A strapped-down battery and action camera, 4 N together, must not slip on a quadcopter's flat metal deck or touch its screw heads; two pads share the job, one each side of the centreline, so 4,000 are needed a year. On the left side, in mm forward and left of the deck's centre, screw heads stand 0.5 mm proud at (10, 10) and (-10, 10), in 4.2 mm wide recesses that run outward to (±12.75, 12.75). A 4.5 mm countersink lies at (-47.5, 11), and the deck has openings beyond y 14.2 from x -29 to 7 and another that runs from x -55.5 forward to a slanted edge between (-45.2, 2.8) and (-41.7, 6.3).

The pad needs grip and enough height to keep the battery off the screw heads. EPDM sheet 3 mm thick stands 2.5 mm above them. It comes with adhesive on its back, so the pad needs no holes or screws, and a flat outline can be blanked with a steel-rule die.

The outline runs from x -44.5 to 6.2, which spreads the support along the battery. Its edge drops to y 6.7 between x -12 and -4 to pass the screw recess. Elsewhere it stays at y 12.8 or less beside the long openings. The rear edge slants, passing ahead of both the countersink and the rear opening. The inner edge is 1.6 mm from the centreline. Corners are rounded by 0.6 mm. For the right side the same die cuts the sheet laid the other way up, which keeps the adhesive underneath.

The model, in FreeCAD:

```python
"""Battery pad."""

from math import sin, tan

import FreeCAD as App
import Part
from FreeCAD import Vector

BATTERY_PAD = [(-44.5, 14.2), (-39, 14.2), (-33.5, 6.7), (-27.5, 6.7), (-21.5, 12.6), (-18, 12.6), (-12, 6.7), (-4, 6.7), (0, 12.8), (6.2, 12.8), (0, 1.6), (-37.5, 1.6)]
BATTERY_PAD_T, BATTERY_PAD_ROUND = 3, 0.6


def shape(points, radius):
    """A face through these corners, all rounded by radius."""
    corners = [Vector(x, y, 0) for x, y in points]
    rounds = []
    for before, corner, after in zip([corners[-1], *corners], corners, [*corners[1:], corners[0]]):
        u, v = (before - corner).normalize(), (after - corner).normalize()
        half = u.getAngle(v) / 2
        r = min(radius, 0.48 * tan(half) * min((before - corner).Length, (after - corner).Length))
        rounds.append((corner + u * (r / tan(half)), corner + (u + v).normalize() * (r / sin(half) - r), corner + v * (r / tan(half))))
    edges = []
    for a, b in zip(rounds, [*rounds[1:], rounds[0]]):
        edges += [Part.Arc(*a).toShape(), Part.LineSegment(a[2], b[0]).toShape()]
    return Part.Face(Part.Wire(edges))


result = shape(BATTERY_PAD[::-1], BATTERY_PAD_ROUND).extrude(Vector(0, 0, BATTERY_PAD_T))
Part.show(result)
```
